Design the fixed core of a small outrunner motor that drives a drone's propeller. It stands on a flat arm, held by four M3 screws from below on a 16 mm circle, which reach 3.3 mm into it. All heights are from the arm's top. The wound stator has an 11 mm bore and sits from 6.6 to 12.6 mm; its windings hang down to 4.3 mm, outside a 13 mm circle, and their three 1.7 mm leads run down to the arm side by side, between two of the screws. The shaft runs in two 4 x 9 x 4 mm ball bearings, at 1.5 to 5.5 mm and 8.6 to 12.6 mm, and its retaining screw is reached from below. The propeller pulls upward with 15 N through the lower bearing, and torque peaks at 0.2 N m. Speed is 30,000 rpm, outdoors. 8,000 are made a year.

Both bearings and the stator must share one axis, so the base is a single turned piece in 7075-T6, with the holes and scallops milled afterwards, and is then anodised.

The bearing seats are 8.99 mm, a light press on the outer rings. They are plugged while the base is anodised, as a film 0.01 mm thick would narrow them by about 0.01 mm and double the press. Between them a shoulder with a 7.5 mm bore takes the 15 N from the lower bearing, and clears both inner rings. The tube round the upper bearing is 10.96 mm outside, which leaves a film of glue in the stator's bore and a wall of about 1 mm. Below it a 12.4 mm step sets the stator's height and stays inside the windings.

The foot is 21 mm across and 3.5 mm thick, so the screws end 0.2 mm below its top and can't touch the copper. At 0.2 N m each carries only 0.2 / (4 x 0.008) = 6 N sideways. Four scallops take away metal between the screws, and one of them lets the leads down to the arm.

The part in CadQuery (millimetres):

```python
"""Motor base."""

import math
import cadquery as cq

MOTOR_PCD = 16  # 16 mm motor pattern, M3
M3 = 3
BASE_D, BASE_T, SCALLOP_D, SCALLOP_AT = 21, 3.5, 8, 11.8
STATOR_SEAT_D, STATOR_BORE, TUBE_TOP = 12.4, 11, 12.6
BEARING_D = 9
BEARING_W = 4
BEARING_Z = (1.5, TUBE_TOP - BEARING_W)
BEARING_SEAT, SHOULDER_BORE = BEARING_D - 0.01, 7.5  # a light press, the middle of N6
STATOR_H = 6
STATOR_Z = TUBE_TOP - STATOR_H
GLUE_GAP = 0.04
LEAD_IN = 0.3


def polar(radius, degrees):
    return radius * math.cos(math.radians(degrees)), radius * math.sin(math.radians(degrees))


def section(points):
    """Half the section of a round piece, as (radius, z), to revolve about z."""
    return cq.Workplane("XZ").polyline(points).close()


MOTOR_HOLES = [polar(MOTOR_PCD / 2, 45 + 90 * k) for k in range(4)]

tube, seat, bore, c = (STATOR_BORE - GLUE_GAP) / 2, BEARING_SEAT / 2, SHOULDER_BORE / 2, LEAD_IN
lower_end, upper_start = BEARING_Z[0] + BEARING_W, BEARING_Z[1]
base = section([(seat + c, 0), (BASE_D / 2, 0), (BASE_D / 2, BASE_T), (STATOR_SEAT_D / 2, BASE_T), (STATOR_SEAT_D / 2, STATOR_Z), (tube, STATOR_Z), (tube, TUBE_TOP - c), (tube - c, TUBE_TOP),
                (seat + c, TUBE_TOP), (seat, TUBE_TOP - c), (seat, upper_start), (bore, upper_start), (bore, lower_end), (seat, lower_end), (seat, c)]).revolve(360, (0, 0, 0), (0, 1, 0))
scallops = cq.Workplane("XY").polarArray(SCALLOP_AT, 0, 360, 4).circle(SCALLOP_D / 2).extrude(BASE_T)
holes = cq.Workplane("XY").pushPoints(MOTOR_HOLES).circle(M3 / 2).extrude(BASE_T)

result = base.cut(scallops).cut(holes)
```
